A twin-wheel set rocks by ±4° on two pins, so that both tyres stay on an uneven deck. Each pin turns in the part you're designing.

The pin is hard-chromed, 59.96 mm thick. The housing bore is 68.00 mm, blind and 28.5 mm deep from a flat face. The pin enters to 25 mm below that face, and its last 2 mm are chamfered. Grease arrives through the pin's end. A steel plate stands 3 mm in front of the face and must not rub on the housing.

Worst case, with the laden vehicle braked on a 10° slope: 70 kN radially on one pin, and 15 kN along it toward the plate. Movement is slow and rare; salt water is not. Forty a year.

High load with slow, small swings suits a greased plain bush. Phosphor bronze stands up to salt water and runs well on chrome. It is turned from hollow bar and parted off.

The outside is 68.09 mm, a press fit of 0.09 mm. The bore is turned to 60.15 and closes to about 60.06 in the housing, which gives the pin 0.1 mm of play.

The 27 mm body stops 1.5 mm short of the housing's floor, so grease collects there and works outward through the play. Pin and bore touch over about 24 mm: 70 kN / (60 × 24.4) = 48 MPa, acceptable for a load that comes at rest.

An 80 mm flange, 2.4 mm thick, takes the thrust and keeps the two steel faces apart, with 0.6 mm to spare in the 3 mm gap. Chamfers lead in the bush and the pin.

The model, in build123d:

```python
"""Trunnion bush."""

from build123d import *

PIN_D = 60
BUSH_D, BUSH_L, BUSH_FLANGE = 68, 27, (80, 2.4)


def half_section(corners):
    """Half the section of a round piece, from its (diameter, z) corners."""
    with BuildSketch(Plane.XZ) as section:
        Polygon(*[(d / 2, z) for d, z in corners], align=None)
    return section.sketch


BUSH_FIT = BUSH_D + 0.09
BUSH_BORE = PIN_D + 0.15
BUSH_OUTSIDE = [(BUSH_D - 1.5, -BUSH_L), (BUSH_FIT, 2 - BUSH_L), (BUSH_FIT, 0), (BUSH_FLANGE[0], 0), (BUSH_FLANGE[0], BUSH_FLANGE[1])]
BUSH_INSIDE = [(BUSH_BORE + 2, BUSH_FLANGE[1]), (BUSH_BORE, BUSH_FLANGE[1] - 1), (BUSH_BORE, -BUSH_L)]
corners = [*BUSH_OUTSIDE, *BUSH_INSIDE]

with BuildPart() as part:
    revolve(half_section(corners), Axis.Z)

result = part.part
```
